The lower end of a knee damper needs a part that hinges it on a 10 mm pin and closes its oil reservoir; it is pressed with 8 kN, pulled with 3.3 kN and rocks through 12 degrees, 1,200 a year. Heights are from the pin's axis: lugs stand 23.6 mm apart and reach, under the housing's rim, up to 9.3 on the left and 13.7 on the right, a floor lies 11 below, and two flanged bushes (10 x 12 x 9, flange 18 x 1) carry the pin; the housing's 28 mm end face is at 17, with a 24.8 mm ring recess up to 19.5, an M24 x 1 thread to 28.3 and a ceiling at 30. Inside, a reservoir piston 19.9 mm across slides with its underside between 10.7 and 25.1, on a 14.5 mm spring that is 17 long when its upper seat stands at 24.7, and the air under it must breathe but stay dry.

Hinge, lid and reservoir cylinder fit into one piece of 7075-T6, turned first and then milled across for the eye.

A 28 mm flange meets the housing, so the 8 kN goes straight from face to face. Only the 3.3 kN pull hangs on the M24 thread; it stresses the thinnest wall, 1.2 mm at 22.4 mm outside, with 3,300 / 80 = 41 MPa. The flange stops 0.3 mm short for a picked shim, which brings the eye square to the pin when the thread is tight.

The 20 mm bore guides the piston down to 10.7, and a 15 mm pocket seats the spring at 7.7, which leaves 1.7 mm over the bushes. The eye has a 10 mm radius, to clear the floor, and is 20.2 mm wide, so the bush flanges have 0.7 mm to each lug. Above 9.4 it widens to 22.4 mm, to leave 1.2 mm round the 20 mm bore; the left shoulder passes over its lug, but the right one comes within 0.6 mm of its own, so there bare aluminium would rub before the bush flange does. The eye must become 20.6 mm wide: the bush flanges then stand 0.1 mm outside the shoulders, with 0.5 mm to each lug. The 28 mm flange begins at 14.5, 0.8 mm over the right lug. A 3 mm hole from the front into the spring pocket takes a porous plug, which breathes and keeps water out.

The model, in FreeCAD:

```python
"""Damper foot."""

import math

import FreeCAD as App
import Part
from FreeCAD import Vector

BODY_Z = 17
BODY_END_D = 28
FOOT_THREAD = 24
SHIM_T = 0.3
RING_DEEP = 1.2
FOOT_RING_D = 24.8
FOOT_R, FOOT_W, FOOT_NECK_Z, FOOT_THREAD_SPAN, FOOT_TOP, BUSH_EDGE = 10, 20.2, 14.5, (19.5, 27.4), 28.6, 0.6
FOOT_STEP_W, FOOT_STEP_Z = 22.4, 9.4
STORE_D, STORE_FLOOR, SPRING_ROOM_D, SPRING_FLOOR, VENT = 20, 10.7, 15, 7.7, (3, 3, 8.6)
FLANGED_BUSH_COMPOSITE_OD = 12
LEAD_IN = 0.4
THREAD_START = 0.7
SIDES = (-1, 1)


def polar(r, angle):
    return r * math.cos(math.radians(angle)), r * math.sin(math.radians(angle))


def bar(d, z0, z1):
    return Part.makeCylinder(d / 2, z1 - z0, Vector(0, 0, z0))


def lead_in(d, mouth, along, size=LEAD_IN):
    """A chamfer on the mouth of a hole in a face that looks toward along."""
    return Part.makeCone(d / 2, d / 2 + size, size, mouth - along * size, along)


def drill(d, at, along, depth):
    """A drilled hole, with the drill's point beyond its depth."""
    hole = Part.makeCylinder(d / 2, depth, at, along)
    point = Part.makeCone(d / 2, 0, 0.3 * d, at + along * depth, along)
    return hole.fuse(point)


def foot_outline(y):
    """The foot's eye under its flange, seen from the left."""
    corner = (BODY_END_D / 2 + 0.3, FOOT_NECK_Z)
    x, z = polar(FOOT_R, math.degrees(math.atan2(corner[1], corner[0]) - math.acos(FOOT_R / math.hypot(*corner))))
    right, left = Vector(x, y, z), Vector(-x, y, z)
    eye = Part.Arc(right, Vector(0, y, -FOOT_R), left).toShape()
    neck = Part.makePolygon([left, Vector(-corner[0], y, corner[1]), Vector(corner[0], y, corner[1]), right])
    return Part.Face(Part.Wire([eye] + neck.Edges))


foot = bar(BODY_END_D, -FOOT_R - 1, FOOT_NECK_Z)
foot = foot.common(foot_outline(-FOOT_STEP_W / 2).extrude(Vector(0, FOOT_STEP_W, 0)))
for s in SIDES:  # seats of the bushes' flanges
    seat = Part.makeBox(BODY_END_D, 2, FOOT_STEP_Z + FOOT_R + 1,
                        Vector(-BODY_END_D / 2, s * (FOOT_W / 2 + 1) - 1, -FOOT_R - 1))
    foot = foot.cut(seat)

thread = bar(FOOT_THREAD, *FOOT_THREAD_SPAN)
thread = thread.makeChamfer(THREAD_START, [e for e in thread.Edges
                                           if abs(e.CenterOfMass.z - FOOT_THREAD_SPAN[1]) < 0.005])
foot = foot.multiFuse([
    bar(BODY_END_D, FOOT_NECK_Z, BODY_Z - SHIM_T),
    bar(FOOT_RING_D - 2 * RING_DEEP, BODY_Z - SHIM_T, FOOT_TOP),
    thread,
]).removeSplitter()

foot = foot.cut(bar(STORE_D, STORE_FLOOR, FOOT_TOP))
foot = foot.cut(bar(SPRING_ROOM_D, SPRING_FLOOR, FOOT_TOP))
foot = foot.cut(lead_in(STORE_D, Vector(0, 0, FOOT_TOP), Vector(0, 0, 1)))

foot = foot.cut(Part.makeCylinder(FLANGED_BUSH_COMPOSITE_OD / 2, FOOT_W, Vector(0, -FOOT_W / 2, 0), Vector(0, 1, 0)))
for s in SIDES:
    foot = foot.cut(lead_in(FLANGED_BUSH_COMPOSITE_OD, Vector(0, s * FOOT_W / 2, 0), Vector(0, s, 0), BUSH_EDGE))

foot = foot.cut(drill(VENT[0], Vector(-BODY_END_D / 2, 0, VENT[2]), Vector(1, 0, 0),
                      BODY_END_D / 2 - SPRING_ROOM_D / 2 + 1))

result = foot.removeSplitter()
Part.show(result)
```
